A hollow shaft is needed for the motor in a humanoid's leg drive. It joins the magnet ring to the first sun gear, at up to 4,400 rpm and 6.6 N m.

z runs rearward from the sun gear's shoulder.

- Sun: a 12.95 mm shank, 5 mm long, bonded in; two dogs 2.95 mm wide and 1.4 mm high, out to 15 mm diameter.
- Ball bearings 15 × 24 × 5 mm at z = 1.5 to 6.5 and 19.5 to 24.5, pressed on the shaft before it enters the drive.
- Magnet ring: bore 42 mm, z = 4.5 to 24.5, with an inner step whose front face is at z = 16. It is bonded on from the rear.
- A 10 mm tube passes through the shaft and turns at another speed. It runs in a bush, 12 mm outside and 4 mm long, at the rear end.
- A sensor disc with a 15.05 mm bore sits at z = 25 to 27.
- 36,000 a year.

The dogs settle the material. They bear only between 13 and 15 mm diameter, on 1 × 1.4 mm each, of which the chamfers leave 1.31 mm². At 6.6 N m each pushes with 6.6 / (2 × 0.007) = 470 N, which is 360 MPa. Reversing at every step, that would hammer aluminium out, so the shaft is 42CrMo4, turned from bar, with a 3 mm slot cut across the front end.

In the middle stands a disc, 41.95 mm in diameter and 6 mm thick. It carries the magnet ring, whose step stops against its rear face at z = 16. It also gives the press something solid to rest on when the bearings go on. Collars of 16.2 mm stop both bearings.

The journals are 15.008 mm for a light press fit. The bore is 11 mm and clears the tube by 0.5 mm all round. It opens to 13 mm for the sun's shank and to 12 mm for the bush. The wall at the front is 1 mm, and torsion there is only 6,600 / 289 = 23 MPa. Chamfers of 0.3 mm lead every fit in.

The part in CadQuery (millimetres):

```python
"""Large rotor shaft. Z runs rearward, and the sun gear's shoulder, the brief's z = 0, lies at z = 29 here."""

import cadquery as cq

BOND = 0.05  # room for adhesive on the diameter
LEAD_IN = 0.3
ROLLER_Z = 5
GEAR_PLATE = 1.5
END_WINDING = 2.5
JOURNAL = 0.008  # k5 under an inner ring, finish turned
DOG = 3  # the sun's two dogs lie in a slot across the rotor shaft
TUBE_BUSH = 4

roller = (50, 66, 8)  # crossed roller bearing: bore, outside, width
gears = 16  # length of the two planetary stages
stator = (75, 50, 20)  # outside, bore, stack
rotor_bore = 42
ball = (15, 24, 5)  # rotor bearing: bore, outside, width
tube = (9, 10)  # cable tube: bore, outside
tube_bush = 12  # outside

shank = ball[0] - 2
gear_z = ROLLER_Z + roller[2]
plate_z = gear_z + gears
front_ball_z = plate_z + GEAR_PLATE
stack_z = front_ball_z + 0.5 + END_WINDING
shield_z = stack_z + stator[2] + END_WINDING + 0.5
rear_ball_z = shield_z - 3 - ball[2]
drum = min(rear_ball_z - front_ball_z - ball[2] - 2, 6)
drum_end = (front_ball_z + ball[2] + rear_ball_z + drum) / 2
shaft_end = shield_z - 0.5


def turned(profile):
    """A body of revolution about Z from (diameter, z) points."""
    return (
        cq.Workplane("XZ")
        .polyline([(d / 2, z) for d, z in profile])
        .close()
        .revolve(360, (0, 0), (0, 1))
    )


c, journal, collar, drum_od = LEAD_IN, ball[0] + JOURNAL, ball[0] + 1.2, rotor_bore - BOND
front, rear, end, bore = front_ball_z + ball[2], rear_ball_z, shaft_end, tube[1] + 1

outside = [
    (journal - 2 * c, plate_z),
    (journal, plate_z + c),
    (journal, front),
    (collar, front),
    (collar, drum_end - drum),
    (drum_od, drum_end - drum),
    (drum_od, drum_end - c),
    (drum_od - 2 * c, drum_end),
    (collar, drum_end),
    (collar, rear),
    (journal, rear),
    (journal, end - c),
    (journal - 2 * c, end),
]
inside = [
    (shank + 2 * c, plate_z),
    (shank, plate_z + c),
    (shank, plate_z + 6),
    (bore, plate_z + 6),
    (bore, end - TUBE_BUSH),
    (tube_bush, end - TUBE_BUSH),
    (tube_bush, end - c),
    (tube_bush + 2 * c, end),
]

slot = cq.Workplane("XY", origin=(0, 0, plate_z)).rect(rotor_bore, DOG).extrude(GEAR_PLATE)
shaft = turned([*outside, *reversed(inside)]).cut(slot)

result = shaft
```
